- Hangs an outer rear-axle bearing of a tricycle under the body's side tube.
- Datum: the axle's centre.
- Above: a 25 mm wide square steel tube running fore and aft, its underside at 83 mm.
- Below: a pillow block whose foot faces up at 28 mm. The foot is 100 mm long, with two M8 screws 80 mm apart along the tube.
- The screws are driven from below. No spanner reaches the nuts, which must stay in place by themselves; weld nuts with a 10.4 mm pilot are in stock.
- Load: 1,140 N upward from the wheel, doubled over potholes.
- Road spray and salt.
- 20,000 a year, two for each tricycle.

The job is to bridge 55 mm between a bearing's foot and a tube and to leave space for nuts in between. An open U of steel strip does that in one piece: pierced, blanked, bent twice, then welded by its two legs to the tube.

The U is 150 mm long, so its legs stand clear of the nuts. Each screw then pushes 32.5 mm from a leg's middle. With 1,140 N a screw in the doubled case, the corners see at most 1,140 × 32.5 × 112.5 / 145 = 29 N·m. Strip of 30 × 5 mm takes that at 230 MPa; 4 mm strip would reach 359 MPa, above the yield of S355.

The 30 mm width leaves 2.5 mm beside the tube on each side for the weld. The bends have a 7.5 mm inside radius, 1.5 thicknesses. Holes of 10.5 mm locate the weld nuts' pilots. Powder coat protects it.

The model, in OpenSCAD:

```openscad
// Axle bracket.

$fn = 96;

TYRE_R = 250;
RAIL = 25;
PILLOW_HEIGHT = 28;
PILLOW_PITCH = 80;
BRACKET_LENGTH = 150;
BRACKET_W = 30;
BRACKET_T = 5;
FLOOR_Z = 358;
UNDER_Z = FLOOR_Z - RAIL;

top = UNDER_Z;

height = top - TYRE_R - PILLOW_HEIGHT;
bend = 2 * BRACKET_T;  // radius at the middle of the strip

eps = 0.01;

function arc(x, y, r, from) =
    [for (i = [0 : $fn / 4])
        let (a = from + i * 360 / $fn)
        [x + r * cos(a), y + r * sin(a)]];

// rectangle standing on the x axis, with its two lower corners rounded
module round_bottom(width, h, r) {
    polygon(concat(
        arc(-width / 2 + r, r, r, 180),
        arc(width / 2 - r, r, r, 270),
        [[width / 2, h], [-width / 2, h]]
    ));
}

module inside() {
    translate([0, 0, BRACKET_T])
        rotate([90, 0, 0])
            linear_extrude(2 * BRACKET_W, center = true)
                round_bottom(BRACKET_LENGTH - 2 * BRACKET_T, height, bend - BRACKET_T / 2);
}

module outside() {
    rotate([90, 0, 0])
        linear_extrude(BRACKET_W + 2, center = true)
            round_bottom(BRACKET_LENGTH, height + eps, bend + BRACKET_T / 2);
}

// round corners at both ends
module end_view() {
    rotate([90, 0, 90])
        linear_extrude(BRACKET_LENGTH + 2, center = true)
            translate([0, height])
                rotate(180)
                    round_bottom(BRACKET_W, height + eps, (BRACKET_W - RAIL) / 2);
}

translate([0, 0, PILLOW_HEIGHT])
    difference() {
        intersection() {
            outside();
            end_view();
        }
        inside();
        for (side = [-1, 1])
            translate([side * PILLOW_PITCH / 2, 0, -eps])
                cylinder(d = 10.5, h = BRACKET_T + 2 * eps);
    }
```
